- Centres a turning load disc on a machinery skate's deck and takes the pull between them.
- Datum: the bearing seat on the deck; up is positive. The deck is 11 mm thick there and may be bored and tapped.
- A needle thrust bearing lies on the seat, 160 mm bore and 7 mm high. Its cage and lower washer need centring.
- The disc's underside is at 7 mm.
- A bush in the disc has a 50 mm bore up to 15 mm, then opens to 60 mm.
- A retaining washer, 58 mm across, is screwed on top and must let the disc lift 0.5 mm.
- Pull 13 kN peak, any direction. The skate, 128 kg, may hang from the disc.
- One per skate, 300 a year.

One turned piece of C45 does three centring jobs. A 40 mm spigot, 9 mm long, sits in the deck and takes the pull. A flange of 159.8 mm guides the thrust bearing's cage and lower washer. A stub just under 50 mm runs in the bush.

The flange is 6.5 mm high. The bearing is 7, so the disc clears it by 0.5 mm and all the weight stays on the needles. Four countersunk M6 on a 90 mm circle hold it down without standing up into the disc.

The stub ends at 15.5 mm, which gives the disc its 0.5 mm of lift under the washer. It is too short for good threads by itself, so the two M8 holes run on down toward the spigot, with 14 mm of thread.

The part in CadQuery (millimetres):

```python
"""Pivot."""

import math
import cadquery as cq

LEAD = 0.5  # lead-in chamfer
PITCH = {3: 0.5, 4: 0.7, 5: 0.8, 6: 1, 8: 1.25, 10: 1.5}  # ISO 261
CORE = {4: 3.3, 5: 4.2, 6: 5, 8: 6.8, 10: 8.5}  # tap drills
CLEAR = {3: 3.4, 4: 4.5, 5: 5.5, 6: 6.6, 8: 9, 10: 11}  # ISO 273 clearance holes
SINK = {6: 13.6, 8: 18, 10: 22.5}  # countersinks for ISO 10642
FRAME_TOP = 146
DECK_T = 12
DECK_TOP = FRAME_TOP + DECK_T
SLIP = 0.03
DISC_T = 14
DISC_GAP = 3
DISC_Z = DECK_TOP + DISC_GAP
PAD_Z = DISC_Z + DISC_T
SPOT_DEEP = 1
THRUST_Z = DECK_TOP - SPOT_DEEP
PIVOT_D, PIVOT_PLAY, PIVOT_SPIGOT, PIVOT_SPIGOT_L = 50, 0.18, 40, 9  # half of the play closes when the bush is pressed in
PIVOT_FLANGE, PIVOT_FLANGE_T, PIVOT_PCD = 159.8, 6.5, 90  # the flange guides the thrust bearing's cage and lower washer
BUSH_STEP = 3
DISC_PLAY = 0.5  # lift of the disc under the retainer
PIVOT_H = PAD_Z - BUSH_STEP + DISC_PLAY - THRUST_Z
RETAINER_SCREWS = 26


def drill_depth(d, depth):
    return depth + 3 * PITCH[d]


def blind_thread(d, depth):
    """A tapped hole down from z = 0, with its tap drill and the drill's point."""
    r, end = CORE[d] / 2, drill_depth(d, depth)
    corners = [(0, 0), (d / 2, 0), (d / 2, -depth), (r, -depth), (r, -end), (0, -end - r * math.tan(math.radians(20)))]
    return cq.Workplane("XZ").polyline(corners).close().revolve(360, (0, 0), (0, 1))


def pair_of(apart, about=(0, 0)):
    return [(about[0] + side * apart / 2, about[1]) for side in (1, -1)]


RETAINER_THREAD = 14
ROOT_R = 0.8  # fillet between the flange and the journal

r, spigot, rim = (PIVOT_D - PIVOT_PLAY) / 2, (PIVOT_SPIGOT - SLIP) / 2, PIVOT_FLANGE / 2
pivot = (
    cq.Workplane("XZ")
    .moveTo(0, -PIVOT_SPIGOT_L)
    .lineTo(spigot - 1, -PIVOT_SPIGOT_L)
    .lineTo(spigot, 1 - PIVOT_SPIGOT_L)
    .lineTo(spigot, 0)
    .lineTo(rim, 0)
    .lineTo(rim, PIVOT_FLANGE_T - LEAD)
    .lineTo(rim - LEAD, PIVOT_FLANGE_T)
    .lineTo(r + ROOT_R, PIVOT_FLANGE_T)
    .tangentArcPoint((r, PIVOT_FLANGE_T + ROOT_R), relative=False)
    .lineTo(r, PIVOT_H - 1)
    .lineTo(r - 1, PIVOT_H)
    .lineTo(0, PIVOT_H)
    .close()
    .revolve(360, (0, 0), (0, 1))
)
pivot = (
    pivot.copyWorkplane(cq.Workplane("XY", origin=(0, 0, PIVOT_FLANGE_T)))
    .polarArray(PIVOT_PCD / 2, 0, 360, 4)
    .cskHole(CLEAR[6], SINK[6], 90)
)
for x, y in pair_of(RETAINER_SCREWS):
    pivot = pivot.cut(blind_thread(8, RETAINER_THREAD).translate((x, y, PIVOT_H)))

result = pivot
```
